- 100,000 a year, at low cost, for a white ABS ventilation frame.
- Passes 100 cm2 of air, hides 60% of the shaft seen straight on, and lifts out for washing.
- Datum: grille centre on the wall, z into the room; mm.
- Pocket: 215.5 x 220 at z 18, narrowing 2° per side toward the wall. Seat at z 2.3, outside 207 x 213. Side ribs leave 213.6 there.
- Catch windows, both side walls: y ±59 and ±82, 18 wide, x 104.8 to 110.7, z 0 to 3.05.
- Face flush with a cylinder: R 872.6, horizontal axis, crown z 17.
- Floor up to z 2.8, open within 58 of the centre.
- Screw heads: 8 wide, (±98, ±98.5) to (±101, ±103), tops z 4.5; 9.5 wide at (±67, ±67), tops z 6.5.
- In and out by hand, 50 N; holds five times its weight on a ceiling.
- Steam, 0 to 60 °C.

Air and concealment pull against each other, and low cost rules out slides in the mould. So the ten slats stop short of overlapping: two mould halves can part between them, and the widest gap still shows only 6.9 mm of a 23.5 mm pitch.

ABS matches the frame's white and its expansion. Blades rise at 41° in the middle and mostly lie flatter toward the ends, where the face is shallow and the screw heads need room. Blades and spine stay at least 5 mm from the wall.

The insert is 214.5 x 219.2 mm, a loose fit in the pocket itself. At the seat, though, the side ribs leave it only 0.1 mm a side, and it can jam there if the frame shrinks 0.1% more than the insert. So cut the ribs shallow in the frame's mould at first, and deepen them once both pieces have been measured. Eight tapered arms in the side rails do the holding. Their barbs reach 0.8 mm behind the window edges, and 0.2 mm of that remains as bend, which stops rattle. A 25° lead-in eases the push, and a 60° back lets a pull release it. The hand forces need testing.

A centre rib ties the slats together and takes the sprue from behind.

The model, in CadQuery:

```python
"""Louvre insert."""

import cadquery as cq
from math import asin, atan2, cos, degrees, hypot, radians, sin, sqrt, tan

SIZE = 250
DEPTH, EDGE_DEPTH = 17, 8  # of the curved face, at mid-height and at top and bottom
CROWN_R = ((SIZE / 2) ** 2 + (DEPTH - EDGE_DEPTH) ** 2) / (2 * (DEPTH - EDGE_DEPTH))
INSIDE_R = 0.5
DRAFT, FINE_DRAFT, SHUT_DRAFT = 2, 0.5, 3  # main walls; catches and spine; where steel shuts on steel
POCKET_W, POCKET_H = 215.5, 220
SEAT_Z = 2.3  # ledge that stops the insert
RECESS_D = 9.6
RECESS_Z, SCREW_HEAD_H = 1.4, 3.1  # flat seat in the frame for the wall screws' heads, and room for them
SCREW_INNER = (98, 98.5)
SCREW_OUTER = (101, 103)  # the holes run out as slots to fixing centres of 202 x 206
SIDE_GAP, END_GAP = 0.5, 0.4
INSERT_W, INSERT_H = POCKET_W - 2 * SIDE_GAP, POCKET_H - 2 * END_GAP
RAIL = 2
SLATS, PITCH, TOP_SLAT_Y = 10, 23.5, 99.2
BAND, LIP = 5.2, 3.7  # a slat: flush band, lip that turns back below it, and a blade that rises behind it
LIP_ANGLE, SLAT_T = 24, 2
BLADES = [(12.3, 41), (9.8, 31), (10.8, 34), *[(12.3, 41)] * 5, (12, 36), (12.2, 28)]
BACK_Z = RECESS_Z + SCREW_HEAD_H + 0.5  # blades and spine stay this far from the wall
RIB_W, RIB_FOOT = 3, 0.3  # the centre rib lands on this share of each blade
SPINE_T = 1  # the rib goes on behind the slats
SPRUE_Y, SPRUE_D, SPRUE_DRAFT = -7.5, 3.8, 1  # stub of the sprue, behind the middle blade
CHAMFER_W, CHAMFER_H = 1, 1.5  # leads the top and bottom rails into the pocket
CATCH_Y = [TOP_SLAT_Y - n * PITCH + 2.8 for n in (1, 2, 7, 8)]
ARM_ROOT_Z, ARM_TIP_Z = (10.8, 12.2, 12.1, 10.2), 0.8
ARM_W, ARM_T, ARM_TAPER = 8, 1, 3.5
BAY_L, BAY_W, BAY_WALL = 6, 9.8, 1
BARB_Z, BARB_LAND, LEAD_IN, HOLD_ANGLE = 2.5, 0.2, 25, 60
CATCH = 0.8  # how far a free barb reaches behind its window's edge
PRELOAD = 0.2  # the arms are drawn free: the edges keep them bent so far, which draws the insert onto its seat
WINDOW_Z = BARB_Z + BARB_LAND + (CATCH - PRELOAD) / tan(radians(HOLD_ANGLE))


def polar(length, angle):
    """A vector in a slat's section."""
    return cq.Vector(length * cos(radians(angle)), length * sin(radians(angle)))


lip = polar(1, 180 - LIP_ANGLE)
BAND_TOP, LIP_END = cq.Vector(BAND, 0), lip * LIP
LIP_BACK = LIP_END + polar(SLAT_T, 90 - LIP_ANGLE)
LIP_BEND = cq.Vector(SLAT_T * tan(radians(LIP_ANGLE / 2)), SLAT_T)
TOP = DEPTH + 1  # the pocket and the insert have their sizes at this height, clear of the face


def from_front(z=TOP):
    """A workplane at height z that looks toward the wall."""
    return cq.Workplane(cq.Plane((0, 0, z), (-1, 0, 0), (0, 0, -1)))


def crown():
    """The cylinder of the curved face."""
    return cq.Workplane("YZ", origin=(-SIZE, 0, DEPTH - CROWN_R)).circle(CROWN_R).extrude(2 * SIZE)


def face_z(y):
    """How far the curved face stands from the wall at height y."""
    return DEPTH - CROWN_R + sqrt(CROWN_R ** 2 - y ** 2)


def side_x(width, z):
    """Where the drafted side of the pocket or the insert lies at height z."""
    return width / 2 - (TOP - z) * tan(radians(DRAFT))


def on_slat(n, *points):
    """Points of the section as (y, z) on slat n, from the top. Each slat stands square to the curved face."""
    y = TOP_SLAT_Y - n * PITCH
    a = asin(y / CROWN_R)
    return [(y + p.x * cos(a) - p.y * sin(a), face_z(y) - p.x * sin(a) - p.y * cos(a)) for p in points]


def on_blade(n, share, behind=0):
    """A point of slat n's section: at that share of the blade's length, and so far behind its face."""
    length, angle = BLADES[n]
    return BAND_TOP + polar(share * length, angle) + polar(behind, angle + 90)


def blade_bend(n):
    """Where the backs of band and blade meet."""
    return cq.Vector(BAND - SLAT_T * tan(radians(BLADES[n][1] / 2)), SLAT_T)


def both_sides(x, heights):
    return [(side * x, y) for side in (-1, 1) for y in heights]


def screw_slots(width):
    """The outlines of the four fixing slots."""
    (x1, y1), (x2, y2) = SCREW_INNER, SCREW_OUTER
    x, y = (x1 + x2) / 2, (y1 + y2) / 2
    length = hypot(x2 - x1, y2 - y1) + width
    angle = degrees(atan2(y2 - y1, x2 - x1))
    return (
        cq.Workplane("XY")
        .pushPoints([(x, y), (-x, -y)])
        .slot2D(length, width, angle)
        .pushPoints([(-x, y), (x, -y)])
        .slot2D(length, width, -angle)
    )


def louvre_troughs():
    """The room in front of the slats: a trough from each lip, or from the top rail, down to the next blade."""
    section = cq.Workplane("YZ", origin=(-SIZE / 2, 0, 0))
    for n in range(SLATS):
        section = section.polyline(
            [*on_slat(n, on_blade(n, -0.1), on_blade(n, 1)), *on_slat(n - 1, LIP_END, -lip)]
        ).close()
    room = from_front().rect(INSERT_W - 2 * RAIL, INSERT_H - 2 * RAIL).extrude(TOP, taper=DRAFT)
    return section.extrude(SIZE).intersect(room)


def ribs(z, width, height, points):
    """Blocks that have their size at height z and widen toward the front."""
    spread = 2 * (TOP - z) * tan(radians(FINE_DRAFT))
    return (
        from_front()
        .pushPoints(points)
        .rect(width + spread, height + spread)
        .extrude(TOP - z, taper=FINE_DRAFT)
    )


def louvre_hollow():
    """The room behind the slats, less the spine and the walls that carry the rails round the bays."""
    backs = [p for n in range(SLATS) for p in on_slat(
        n, on_blade(n, 1), on_blade(n, 1, SLAT_T), blade_bend(n), LIP_BEND, LIP_BACK, LIP_END)]
    hollow = (
        cq.Workplane("YZ", origin=(-SIZE / 2, 0, 0))
        .polyline([*backs, (-SIZE / 2, -DEPTH), (SIZE / 2, -DEPTH)])
        .close()
        .extrude(SIZE)
    )
    bends = [p for n in range(SLATS) for p in on_slat(n, blade_bend(n), LIP_BEND)]
    hollow = hollow.newObject(
        [hollow.edges(cq.selectors.NearestToPointSelector((0, *p))).val() for p in bends]
    ).fillet(SLAT_T)
    room = cq.Workplane("XY").rect(INSERT_W - 2 * RAIL, INSERT_H - 2 * RAIL).extrude(TOP, taper=DRAFT)
    spine = ribs(BACK_Z, SPINE_T, SIZE, [(0, 0)])
    bay_walls = ribs(SEAT_Z, BAY_L + 2 * BAY_WALL, BAY_W + 2 * BAY_WALL, both_sides(INSERT_W / 2, CATCH_Y))
    return (
        hollow.union(cq.Workplane("XY").box(SIZE, SIZE, 2 * BACK_Z))
        .intersect(room)
        .cut(spine)
        .cut(bay_walls)
    )


def rib_web(n):
    """The centre rib from the lip above slat n to its blade, drafted both ways from the line between their ends."""
    lip_back, lip_end = on_slat(n - 1, LIP_BACK, LIP_END)
    foot, tip, tip_back = on_slat(n, on_blade(n, 1 - RIB_FOOT), on_blade(n, 1), on_blade(n, 1, SLAT_T / 2))
    start, end = cq.Vector(0, *tip), cq.Vector(0, *lip_end)
    drafted = (
        cq.Workplane(cq.Plane(start, (1, 0, 0), cq.Vector(1, 0, 0).cross(end - start)))
        .rect(RIB_W, PITCH)
        .extrude(2 * SLAT_T, both=True, taper=DRAFT)
    )
    return (
        cq.Workplane("YZ", origin=(-RIB_W, 0, 0))
        .polyline([lip_back, lip_end, foot, tip, tip_back])
        .close()
        .extrude(2 * RIB_W)
        .intersect(drafted)
    )


def snap_arms(y, root_z):
    """The two arms at height y. Their outer faces run up to the face, so that the mould reaches the backs of the barbs."""
    top = face_z(y) + 1
    outer = side_x(INSERT_W, top)
    back = outer + (top - WINDOW_Z) * tan(radians(FINE_DRAFT))
    heel = back - ARM_T
    root = heel - (root_z - ARM_TIP_Z) * tan(radians(ARM_TAPER))
    crest = side_x(POCKET_W, WINDOW_Z) + CATCH
    back_z = BARB_Z + BARB_LAND + (crest - back) / tan(radians(HOLD_ANGLE))
    nose = crest - (BARB_Z - ARM_TIP_Z) * tan(radians(LEAD_IN))
    drafted = from_front(top).center(0, y).rect(SIZE, ARM_W).extrude(TOP, taper=SHUT_DRAFT)
    return (
        cq.Workplane("XZ", origin=(0, y + ARM_W, 0))
        .polyline([(root, root_z), (heel, ARM_TIP_Z), (nose, ARM_TIP_Z), (crest, BARB_Z), (crest, BARB_Z + BARB_LAND),
                   (back, back_z), (outer, top), (root - 1.2 * INSIDE_R, root_z)])
        .close()
        .extrude(2 * ARM_W)
        .edges(cq.selectors.NearestToPointSelector((root, y, root_z)))
        .fillet(INSIDE_R)
        .intersect(drafted)
        .mirror("YZ", union=True)
    )


# Blank that fills the pocket, chamfered to enter it
insert = from_front().rect(INSERT_W, INSERT_H).extrude(TOP - SEAT_Z, taper=DRAFT)
edge_y = side_x(INSERT_H, SEAT_Z)
low = cq.Vector(edge_y - CHAMFER_W, SEAT_Z)
high = cq.Vector(edge_y, SEAT_Z) + polar(CHAMFER_H, 90 - DRAFT)
run = high - low
wedge = (
    cq.Workplane("YZ", origin=(-SIZE / 2, 0, 0))
    .polyline([(low.x - run.x, low.y - run.y), (high.x + run.x, low.y - run.y), (high.x + run.x, high.y + run.y)])
    .close()
    .extrude(SIZE)
)
insert = insert.cut(wedge).cut(wedge.mirror("XZ"))

# Slats, rails and the sprue's stub are what the hollow and the troughs leave
insert = insert.cut(louvre_hollow())
stub = cq.Solid.makeCone(
    SPRUE_D / 2, SPRUE_D / 2 + DEPTH * tan(radians(SPRUE_DRAFT)), DEPTH, cq.Vector(0, SPRUE_Y, ARM_TIP_Z)
)
insert = insert.union(cq.Workplane(obj=stub)).cut(louvre_troughs())
for n in range(1, SLATS):
    insert = insert.union(rib_web(n))

# The rails' corners give way to the heads of the wall screws
insert = insert.cut(screw_slots(RECESS_D).extrude(BACK_Z, taper=DRAFT))

# Bays, and the snap arms in them
for y, root_z in zip(CATCH_Y, ARM_ROOT_Z):
    bays = (
        cq.Workplane("XY")
        .pushPoints(both_sides(INSERT_W / 2, [y]))
        .rect(BAY_L, BAY_W)
        .extrude(root_z, taper=FINE_DRAFT)
    )
    insert = insert.cut(bays).union(snap_arms(y, root_z))

result = insert.intersect(crown())
```
